- Black centre panel on a robot's nose. It holds four ultrasonic sensors, and a camera behind it watches the floor just ahead.
- Heights from the floor; x from the centreline, y forward from mid-body, in mm.
- It fills a tapering opening in the front shell: half width 155 at height 238, 96.5 at 661, upper corners R26. The outer face is flush: y 358 at 240, 350 at 390, 334 at 540.
- Sensors: M18 barrels pointing forward at x ±52 and ±78, height 412, with 24 mm bezels and 23 mm ring nuts.
- Camera: 90 mm wide, front at y 298.5, height 640, looking 49° down.
- Frame: M5 threads at (±70, 290), height 655, for shoulder screws with a shoulder 8 mm across and 2.5 mm long, and a 13 mm head. Studs at (±60, 335) with 5 mm necks, free from 248.5 to 253.9.
- A bumper ahead takes collisions.
- 2,000 a year.

The camera sits behind the skin and looks steeply down, so a plain nose would hide the near floor. A scoop solves this. Its floor falls at 71° below the horizontal, which leaves the camera 22° of free view under its axis, and its sides flare by 35°. The camera looks through a 70 × 14 mm slot at the scoop's head.

The panel is injection moulded in ABS, 3 mm thick. Scoop, slot and sensor holes all open forward, so the mould needs no slides for them.

The skin curves, but a sensor's bezel and nut need flat faces. Each 18.5 mm hole therefore stands in a round seat, 24 mm across and 6 mm thick, flat on both sides.

Two forked tabs slide onto the lower studs, and two upper tabs are screwed to the deck, which alone sets the height. Their eyes are drilled in a jig. A 1 mm seam separates the panel from the shell.

The part in CadQuery (millimetres):

```python
"""Inset panel."""

import math
import cadquery as cq

WALL, SEAM, FAR = 3, 1, 1000
SHUT_OFF = 3
COVE, ROOT_R = WALL / 2, WALL / 3  # radii in a moulding's inside corners; the smaller one behind a face that shows, lest it sink
HULL_ROWS = [(80, 291, 362, 0.72), (240, 290, 358, 0.72), (390, 285, 350, 0.7), (540, 274, 334, 0.66), (690, 256, 307, 0.6), (840, 219, 268, 0.52)]  # z, half width, nose, fullness
HULL_BACK = -207
HULL_CORNER = 13
INSET = [(156, 225), (96, 661)]  # half width, z
SCOOP_FLOOR, SCOOP_FLARE = [(90, 334, 482), (47, 286, 622)], 35  # half width, y, z
SONAR_Z, SONAR_D, SONAR_SEAT = 412, 18.5, (24, 6)  # a hole for an M18 barrel in a seat that is flat on both sides
NOSE_SONARS = [(s * x, y, SONAR_Z) for s in (1, -1) for x, y in ((52, 349.2), (78, 348.3))]
SLOT_Z = (198, 238)
CAM_WINDOW = (70, 20)
DECK_T = 3
TOP_Z = 655
TAB_W = 24
TAB_T = 2.4
TAB_LIP = 8
TAB_DRAFT = 0.55
STUD_H = 9
EYE_D = 8.5
EYE_LIP = 11
BAY_Z = SLOT_Z[1] + DECK_T
INSET_TABS = [(s * x, y, z) for s in (1, -1) for x, y, z in ((60, 335, BAY_Z + STUD_H), (70, 290, TOP_Z))]


def tan(degrees):
    return math.tan(math.radians(degrees))


def both(points):
    """An outline that is symmetric about its second axis, from its right half."""
    return [*points, *[(-p[0], *p[1:]) for p in reversed(points) if p[0]]]


def outline(points):
    """A wire through the corners (u, v), or (u, v, radius)."""
    wire = cq.Wire.makePolygon([cq.Vector(p[0], p[1], 0) for p in points], close=True)
    for u, v, radius in (p for p in points if len(p) > 2):
        corner = min(wire.Vertices(), key=lambda c: (c.Center() - cq.Vector(u, v, 0)).Length)
        wire = wire.fillet2D(radius, [corner])
    return wire


def quadrant(z, half, mid, end, full):
    """A quarter of a plan from the flank to the nose or tail; full runs from 0, an ellipse, to 1, nearly square."""
    a, b, c = 0.33 + 0.57 * full, 0.63 + 0.37 * full, 0.87 + 0.13 * full
    return cq.Edge.makeBezier([cq.Vector(half * u, mid + (end - mid) * v, z) for u, v in ((1, 0), (1, a), (c, b), (b, c), (a, 1), (0, 1))])


def nose_plan(z, half, nose, full, back, corner):
    edges = []
    lean = tan(SHUT_OFF)
    for s in (1, -1):
        start = cq.Vector(s * (half - corner), back, z)
        edges += [
            cq.Edge.makeLine(cq.Vector(0, back - lean * (half - corner), z), start),
            cq.Edge.makeBezier([start, cq.Vector(s * half, back + lean * corner, z), cq.Vector(s * half, back + corner, z)]),
            quadrant(z, s * half, back + corner, nose, full),
        ]
    return cq.Wire.assembleEdges(edges)


def hull(under):
    plans = [nose_plan(z, half - under, nose - under, full, HULL_BACK + under, HULL_CORNER - under) for z, half, nose, full in HULL_ROWS]
    return cq.Workplane(obj=cq.Solid.makeLoft(plans))


def inset_field(gap):
    (foot, z0), (head, z1) = INSET
    return (
        cq.Workplane("XZ")
        .polyline(both([(foot + gap, z0), (head + gap, z1 + gap)]))
        .close()
        .extrude(-FAR)
        .edges("|Y and >Z")
        .fillet(26 + gap)
    )


def screwed(places):
    return [p for p in places if p[2] == TOP_Z]


def tabs(places, within):
    """Tabs on the inside of a cover that is drawn off ahead: whole where they are screwed, and forked for a stud."""
    root, tip = TAB_W / 2 + 1, TAB_W / 2
    whole = [(70, root), (-EYE_LIP, tip, 8), (-EYE_LIP, -tip, 8), (70, -root)]
    fork = [(70, root), (-TAB_LIP, tip, 3), (-TAB_LIP, 3.1, 1), (3, 2.7, 2.4), (3, -2.7, 2.4), (-TAB_LIP, -3.1, 1), (-TAB_LIP, -tip, 3), (70, -root)]
    lean = tan(TAB_DRAFT)
    wedge = (
        cq.Workplane("XZ")
        .polyline([(-12, 23 * lean), (71, -60 * lean), (71, TAB_T + 71 * lean), (-12, TAB_T - 12 * lean)])
        .close()
        .extrude(20, both=True)
    )
    return [
        cq.Workplane("XY")
        .add(outline(whole if place in screwed(places) else fork))
        .toPending()
        .extrude(5, both=True)
        .intersect(wedge)
        .rotate((0, 0, 0), (0, 0, 1), 90)
        .translate(place)
        .intersect(within)
        for place in places
    ]


def sonar_seat(place):
    d, length = SONAR_SEAT
    return cq.Workplane(obj=cq.Solid.makeCone(d / 2, (d - 0.15) / 2, length, cq.Vector(*place), cq.Vector(0, -1, 0)))


def scoop(under):
    """The scoop's hollow, rounded about its floor and up its lower corners."""
    (foot, y0, z0), (head, y1, z1) = SCOOP_FLOOR
    up = cq.Vector(0, y1 - y0, z1 - z0)
    floor = cq.Plane((0, y0, z0), (-1, 0, 0), (0, up.z, -up.y))
    wide, high = tan(SCOOP_FLARE), tan(22)
    slant = (foot - head) / up.Length
    levels = []
    for d in (-under, 50):
        corners = both([
            (foot + d * wide + 1.25 * under + (0.6 * d + 1.15 * under) * slant, -0.6 * d - 1.15 * under),
            (head + d * wide + 1.25 * under - (d * high + under) * slant, up.Length + d * high + 1.1 * under, 6 + under + d / 3),
        ])
        levels.append(outline(corners).moved(cq.Location(cq.Vector(0, 0, d))))
    hollow = (
        cq.Workplane(obj=cq.Solid.makeLoft(levels, True))
        .edges()
        .filter(lambda e: e.Center().z < 1 or (e.Center().z < 49 and e.Center().y < 1))
        .fillet(COVE + under)
    )
    return cq.Workplane(obj=hollow.val().moved(cq.Location(floor)))


def inset_body(under):
    """The nose with the scoop through which the slanted camera sees the floor."""
    skin = hull(under).cut(scoop(under))
    if under == WALL:
        # round the scoop's mouth on the wall's inner face
        skin = (
            skin.faces()
            .filter(lambda f: f.BoundingBox().zlen > 700)
            .edges()
            .filter(lambda e: abs(e.Center().x) > 1 and e.Center().y > 0 and 400 < e.Center().z < 700)
            .fillet(ROOT_R)
        )
    return skin


def inset_moulding():
    below = cq.Workplane("XY", origin=(0, -1, 0)).box(2 * FAR, FAR + 2, SLOT_Z[1], centered=(True, False, False))
    panel = inset_body(0).intersect(inset_field(-SEAM / 2).cut(below)).cut(inset_body(WALL))
    for place in NOSE_SONARS:
        panel = panel.union(sonar_seat(place))
    front = cq.Workplane("XZ", origin=(0, 400, 0))
    barrels = front.pushPoints([(x, z) for x, _, z in NOSE_SONARS]).circle(SONAR_D / 2).extrude(200)
    window = (
        cq.Workplane("XZ", origin=(0, 400, SCOOP_FLOOR[1][2] + 14))
        .slot2D(CAM_WINDOW[0], 14)
        .extrude(200)
    )
    panel = panel.cut(barrels).cut(window)
    for tab in tabs(INSET_TABS, hull(WALL / 2)):
        panel = panel.union(tab)
    return panel


eyes = (
    cq.Workplane("XY", origin=(0, 0, TOP_Z - 1))
    .pushPoints([(x, y) for x, y, _ in screwed(INSET_TABS)])
    .circle(EYE_D / 2)
    .extrude(TAB_T + 2)
)

result = inset_moulding().cut(eyes)
```
